We need the last nodding piece of a robot's wrist. It carries the tool flange and hides the right-angle gears that turn it. Datum: the crossing of the bend axis (y) and flange axis (x).

Two journals bolt on at y ±41, each with a 30 mm pilot 3 mm long and six M5 on a 38 circle. The one at -y is driven, and also has two 5 mm dowels on a 40 circle, standing 7 mm proud. A shaft enters through the +y side. The two mitre gears inside are 54 mm across. The flange bearing is 65 mm outside and lies from x 40 to 50; a cap with a 65 mm spigot and an 80 mm rim holds it from x 52, with eight M3 on a 73 circle.

The fork is 86 mm wide inside. Its root lies at x -60 in the middle and x -70 at z ±36. Travel is ±120°. The fork's +y arm has a 4 mm notch in its underside at x 0; with the bend at zero, a gauge blade must enter both that notch and one in this piece. Peak torques are 100 N m in bend and 40 N m at the flange. The gears run in oil. Yearly need: 1,500.

The fork leaves little room, so I make a short drum on the bend axis with a round nose for the flange. Ductile iron keeps it stiff at this size. It is sand-cast round one core and milled from three sides.

The drum is 82 mm wide, which leaves 2 mm on each side. Its radius of 56 mm passes the fork's root. The nose is only 80 mm across and ends at x 52, because its corner swings toward that root at 120°.

The side walls are 11 mm thick, so the M5 threads can be 11 mm deep. At peak each dowel carries 100 / 0.02 / 2 = 2.5 kN; over 7 mm of a 5 mm hole that is 71 MPa. The dowel holes are reamed 0.02 mm large in the set-up that bores the pilot, since both must enter together.

A 59 mm bore behind the flange bearing clears the gears.

The part in build123d (millimetres):

```python
"""Tilting body."""

import math
from collections import namedtuple
from build123d import *

Land = namedtuple("Land", "name side corners top floor band", defaults=(0,))  # a flat; band: only a rim so wide stands there
Seat = namedtuple("Seat", "name side spots d top floor cored fit", defaults=(0, False))  # round; a fit has a lead-in at its top
DRILL_POINT = 140
Holes = namedtuple("Holes", "name side spots d top floor kind point", defaults=("drill", DRILL_POINT))  # drill, ream or tap
CENTRE = [(0, 0)]


def polar(r, angle, at=(0, 0)):
    return at[0] + r * math.cos(math.radians(angle)), at[1] + r * math.sin(math.radians(angle))


def ring(count, d, first=0, at=(0, 0)):
    return [polar(d / 2, first + 360 * k / count, at) for k in range(count)]


def oblong(u0, u1, v0, v1, r=0):
    return [(u0, v0, r), (u1, v0, r), (u1, v1, r), (u0, v1, r)]


LEAD_IN = 0.5
SEAT = 0.01
PITCH = {3: 0.5, 4: 0.7, 5: 0.8, 6: 1, 8: 1.25, 10: 1.5, 12: 1.75, 32: 1.5}
NOTCH = 4  # a gauge blade so thick enters the notches on both sides of a joint when its axis is at zero


def zero_notch(side, start, end, top, floor):
    (u0, u1), (v0, v1), r = *map(sorted, zip(start, end)), NOTCH / 2
    return Land("zero notch", side, oblong(u0 - r, u1 + r, v0 - r, v1 + r, r), top, floor)


TILT_HALF = 41
TILT_NOSE, TILT_NOSE_R, TRUNNION_PILOT = 52, 40, 30
TILT_DRUM = [(0, -TILT_HALF - 2), (54, -TILT_HALF - 2, 6), (56, 0), (54, TILT_HALF + 2, 6), (0, TILT_HALF + 2)]
TILT_ROOM, TILT_THROAT = [(0, -30), (36, -30, 6), (37, 0), (36, 30, 6), (0, 30)], 54
TRUNNION_SCREWS, NOSE_SCREWS = ring(6, 38, 30), ring(8, 73, 22.5)
TILT_DOWELS, TILT_DOWEL_END = ring(2, 40), TILT_HALF - 7  # they carry the bend torque: pressed into the driven journal, a slip fit (F7) here
TILT_DOWEL_HOLES = Holes("tilt wheel dowels", "-Y", TILT_DOWELS, 5 + 2 * SEAT, -TILT_HALF, 0.5 - TILT_DOWEL_END, "ream")
TILT_CUTS = [
    Seat("nose face", "+X", CENTRE, 100, TILT_NOSE + 5, TILT_NOSE, 50),
    Seat("flange bearing", "+X", CENTRE, 65, TILT_NOSE, TILT_NOSE - 12, 52, True),
    Seat("gear room", "+X", CENTRE, 59, TILT_NOSE - 12, 15, 50),
    zero_notch("+Y", (0, -59), (0, -50), TILT_HALF + 2, TILT_HALF - 8),
    TILT_DOWEL_HOLES,
    Holes("cap screws", "+X", NOSE_SCREWS, 3, TILT_NOSE, TILT_NOSE - 8, "tap"),
    *[cut for side, s in (("+Y", 1), ("-Y", -1)) for cut in (
        Seat("side face", side, CENTRE, 116, s * (TILT_HALF + 2), s * TILT_HALF),
        Seat("trunnion pilot", side, CENTRE, TRUNNION_PILOT, s * TILT_HALF, s * 22, 0, True),
        Holes("trunnion screws", side, TRUNNION_SCREWS, 5, s * TILT_HALF, s * (TILT_HALF - 19), "tap"))],
]


def level(axis, at):
    """The sketch plane across an axis."""
    return {"X": Plane.YZ.offset(at), "Y": Plane.XZ.offset(-at), "Z": Plane.XY.offset(at)}[axis[-1]]


def point(axis, spot, at):
    return level(axis, at).from_local_coords(tuple(spot))


def bends(corners, inset=0, least=1):
    """Start, middle and end of each rounded corner of an outline, which is first moved inward by inset."""
    spots = [Vector(c[0], c[1]) for c in corners]
    way = math.copysign(1, sum(a.cross(b).Z for a, b in zip(spots, spots[1:] + spots[:1])))
    out = []
    for k, p in enumerate(spots):
        a, b = (p - spots[k - 1]).normalized(), (spots[(k + 1) % len(spots)] - p).normalized()
        half = math.atan2(a.cross(b).Z, a.dot(b)) / 2 * way
        inward = Vector(0, 0, way).cross(a + b).normalized()
        p, r = p + inward * (inset / math.cos(half)), (*corners[k], 0)[2]
        r = r and max(r - math.copysign(1, half) * inset, least)
        reach = r * abs(math.tan(half))
        out.append((p - a * reach, p + inward * math.copysign(r / math.cos(half) - r, half), p + b * reach))
    return out


def outline(corners, inset=0):
    arcs, edges = bends(corners, inset), []
    for (start, middle, end), following in zip(arcs, arcs[1:] + arcs[:1]):
        if (end - start).length > 1e-6:
            edges.append(Edge.make_three_point_arc(start, middle, end))
        if (following[0] - end).length > 1e-6:
            edges.append(Edge.make_line(end, following[0]))
    return Wire(edges)


def sketch(axis, at, corners, inset=0):
    return level(axis, at) * Face(outline(corners, inset))


def half_section(profile):
    """The sketch of a round piece about Z, from corners (r, z)."""
    return sketch("Y", 0, profile)


def rod(axis, profile, at=(0, 0)):
    """A round body along an axis, from corners (r, place on the axis)."""
    along = point(axis, (0, 0), 1)
    return Plane(point(axis, at, 0), x_dir=(0, 0, -1) if axis[-1] != "Z" else (-1, 0, 0), z_dir=along) * Solid.revolve(half_section(profile), 360, Axis.Z)


def peg(axis, at, d, start, end, draft=0):
    return rod(axis, [(0, start), (d / 2 + abs(end - start) * math.tan(math.radians(draft)), start), (d / 2, end), (0, end)], at)


def prism(axis, corners, start, end, inset=0):
    return Solid.extrude(sketch(axis, start, corners, inset), point(axis, (0, 0), end - start))


def drill_depth(cut):
    """How far the drill's full diameter goes in ahead of a tap or reamer."""
    return abs(cut.top - cut.floor) + {"drill": 0, "ream": 1, "tap": 2 * PITCH.get(cut.d, 0)}[cut.kind]


def drill_size(cut):
    return {"drill": cut.d, "ream": round(cut.d - 0.2, 1), "tap": round(cut.d - PITCH.get(cut.d, 0) + 0.001, 1)}[cut.kind]


def removed(cut):
    """The solids that a machined feature takes away."""
    out = 1 if cut.side[0] == "+" else -1
    if isinstance(cut, Land):
        return [prism(cut.side, cut.corners, cut.floor, cut.top + out * 0.2)]
    r, top = cut.d / 2, cut.top + out * 0.2
    if isinstance(cut, Seat):
        mouth = [(r, cut.top - out * LEAD_IN), (r + LEAD_IN + 0.2, top)] if cut.fit else [(r, top)]
        profile = [(0, cut.floor), (r, cut.floor), *mouth, (0, top)]
    else:
        core, end = drill_size(cut) / 2, cut.top - out * drill_depth(cut)
        step = [] if cut.kind == "drill" else [(core, cut.floor), (r, cut.floor)]
        profile = [(0, end - out * core / math.tan(math.radians(cut.point / 2))), (core, end), *step, (r, top), (0, top)]
    return [rod(cut.side, profile, spot) for spot in cut.spots]


def machine(cuts):
    """Cuts the lands and seats one by one, then the holes of each kind, out of the part that is being built."""
    for cut in cuts:
        if not isinstance(cut, Holes):
            add(removed(cut), mode=Mode.SUBTRACT, clean=False)
    for kind in ("drill", "ream", "tap"):
        if holes := [hole for cut in cuts if isinstance(cut, Holes) and cut.kind == kind for hole in removed(cut)]:
            add(holes, mode=Mode.SUBTRACT, clean=False)


def tilt_skin():
    return rod("Y", TILT_DRUM).fuse(peg("X", (0, 0), 2 * TILT_NOSE_R, 0, TILT_NOSE + 5))


def tilt_room():
    return rod("Y", TILT_ROOM).fuse(peg("X", (0, 0), TILT_THROAT, 0, 100))


with BuildPart() as tilt:
    add(tilt_skin())
    add(tilt_room(), mode=Mode.SUBTRACT)
    machine(TILT_CUTS)

result = tilt.part
```
